The rigid chains of a lift platform take 2,880 of these pins a year; two thirds are hinges, and the rest carry only the fixed plates and guide rollers. Outward from the chain's middle, a hinge pin carries a loose drive roller of 12.1 mm bore and 33.6 mm length, a turning link plate with a 12 mm hole from 17 to 21.8 mm on each side, a fixed link plate with a 10 mm hole from 22 to 26.8 mm, and a free guide roller of 10.2 mm bore from 27 to 36 mm, all between housing walls 80 mm apart. A sprocket tooth presses on the middle 30 mm with 4.5 kN in use and 7.3 kN at peak, and the fixed plates must stay square and in place without welding or riveting.

The pin has to turn in some plates and hold others, so it is stepped. The middle is 11.95 mm across and runs to 22 mm on each side; roller and inner plates turn on it with little play. The ends are 10.03 mm, a press fit in the 10 mm plates, which are pushed up to the shoulders. The shoulders set the chain's width, so no measuring is needed in assembly.

Grooves 7 mm across, at 36.1 mm, take E-clips that keep the guide rollers on. The pin ends at 38.6 mm, clear of the walls.

With the load on the middle 30 mm and the fixed plates centred at 24.4 mm, the pin is bent by 2.25 kN × 16.9 mm / 167 mm³ = about 230 MPa in use and 370 MPa at peak. That calls for a tough core, and the hinge for a hard skin, so I turn the pin from 16MnCr5, case-harden it and grind it. Fillets of 0.4 mm relieve the shoulders.

The part in FreeCAD (millimetres):

```python
"""Chain pin. The outer plates are pressed on up to its shoulders; inner plates and drive roller turn on its middle."""

import FreeCAD as App
import Part
from FreeCAD import Vector

LEAD_IN = 0.5
OUTER_AT = 22
INNER_HOLE = 12
OUTER_HOLE = 10
HINGE_PLAY = 0.05
PIN_PRESS = 0.03
PIN_FILLET = 0.4
ROLLER_W = 9
ROLLER_AT = 27
CLIP_AT, CLIP_GROOVE, CLIP_GROOVE_W, CHAIN_HALF = ROLLER_AT + ROLLER_W + 0.1, 7, 0.95, 38.6  # E-clip DIN 6799 7
PIN_END = (OUTER_HOLE + PIN_PRESS, CHAIN_HALF)
CHAIN_PIN_STEPS = [(INNER_HOLE - HINGE_PLAY, OUTER_AT), PIN_END]

middle, ends = [Part.makeCylinder(d / 2, 2 * end, Vector(0, 0, -end)) for d, end in CHAIN_PIN_STEPS]
pin = middle.fuse(ends).removeSplitter()

rims = [e for e in pin.Edges
        if isinstance(e.Curve, Part.Circle) and abs(e.Curve.Radius - PIN_END[0] / 2) < 1e-4]
pin = pin.makeFillet(PIN_FILLET, [e for e in rims if abs(abs(e.CenterOfMass.z) - OUTER_AT) < 1e-4])
pin = pin.makeChamfer(LEAD_IN, [e for e in pin.Edges if abs(abs(e.CenterOfMass.z) - CHAIN_HALF) < 1e-4])

for z in (CLIP_AT, -CLIP_AT - CLIP_GROOVE_W):
    groove = Part.makeCylinder(OUTER_HOLE, CLIP_GROOVE_W, Vector(0, 0, z))
    groove = groove.cut(Part.makeCylinder(CLIP_GROOVE / 2, CLIP_GROOVE_W, Vector(0, 0, z)))
    pin = pin.cut(groove)

result = pin
Part.show(result)
```
